In each of a dispenser's two valves, a wave spring pushes a tapered plug into its seat. This part is the abutment above the spring. Heights are from the tube's axis.

- The housing has an M14 × 1 threaded hole, from 10.5 mm up to its deck at 17 mm.
- The spring is 11.6 mm outside and 8.6 mm inside. It gives 40 N when its top is held at 11.4 mm.
- The plug's 8 mm stem passes through and turns by 90°.
- A lever on the stem covers the hole. Its underside is at 18 mm when new and sinks by several tenths of a millimetre as the plug beds in.
- The user takes the part out to clean the plug, and puts it back to the same height.
- It sees steam at 121 °C, but no liquid in normal use.
- Two go in each instrument, 10,000 a year.

The spring's force depends on the height of this part's lower face, and the part has to come out for cleaning. A threaded ring does both, but only once the housing gives it a stop. It is moulded in polypropylene, which bears the steam.

- The M14 × 1 thread runs the full 5.2 mm of its length. Leaving out the slotted part, 3.7 mm carries the spring: 40/(π × 13 × 3.7 × 0.5) = 0.5 MPa.
- The bore is 8.3 mm, so the stem turns with 0.15 mm of room all round. It is still smaller than the spring's 8.6 mm bore, so the whole spring bears on the face.
- The top ends at 16.6 mm, 0.4 mm under the deck and 1.4 mm under a new lever. The gate's stub on this face may stand 0.5 mm high, which leaves 0.9 mm for the lever to sink.
- A slot 2 mm wide and 1.5 mm deep across the top takes a forked key.
- As drawn, nothing brings the ring back to its height. The housing's thread runs on 0.9 mm below the ring's lower face, and the spring, 4.3 mm high when free and 2.4 mm in place, changes by 40/(4.3 − 2.4) = 21 N per millimetre, which is one turn. So the housing's designer is asked, before the parts are made, to end the thread on a step at 11.4 mm, with a plain 12 mm bore below it: the spring still passes, and the ring is screwed down until it lands on the step.

CAD program (build123d, mm):

```python
"""Plug bush."""

from build123d import *

PLAY = 0.3
GATE_ROOM = 0.7  # over the vestige of a gate, which stands up to 0.5 proud
DECK = 17
PLUG_SHOULDER = 9
PLUG_STEM = 8
SPRING_H = 2.4
BUSH_D = 14
BUSH_Z = PLUG_SHOULDER + SPRING_H  # to land on a step that the housing's hole has yet to get
BUSH_TOP = DECK + PLAY - GATE_ROOM
UP = (Align.CENTER, Align.CENTER, Align.MIN)
CUT = Mode.SUBTRACT


def outline(*corners, plane=Plane.XZ):
    """A face through corners (u, v), or (u, v, radius) where one is rounded."""
    with BuildSketch(plane) as sketch:
        Polygon(*[c[:2] for c in corners], align=None)
        for u, v, radius in (c for c in corners if len(c) == 3):
            fillet(sketch.vertices().sort_by_distance((u, v, 0))[0], radius)
    return sketch.sketch


r, bore = BUSH_D / 2, (PLUG_STEM + PLAY) / 2
with BuildPart() as part:
    revolve(outline((bore, BUSH_Z), (r, BUSH_Z), (r, BUSH_TOP), (bore + 0.06, BUSH_TOP)))
    with Locations((0, 0, BUSH_TOP - 1.5)):  # slot for a forked key
        Box(2, BUSH_D, 1.5, align=UP, mode=CUT)

result = part.part
```
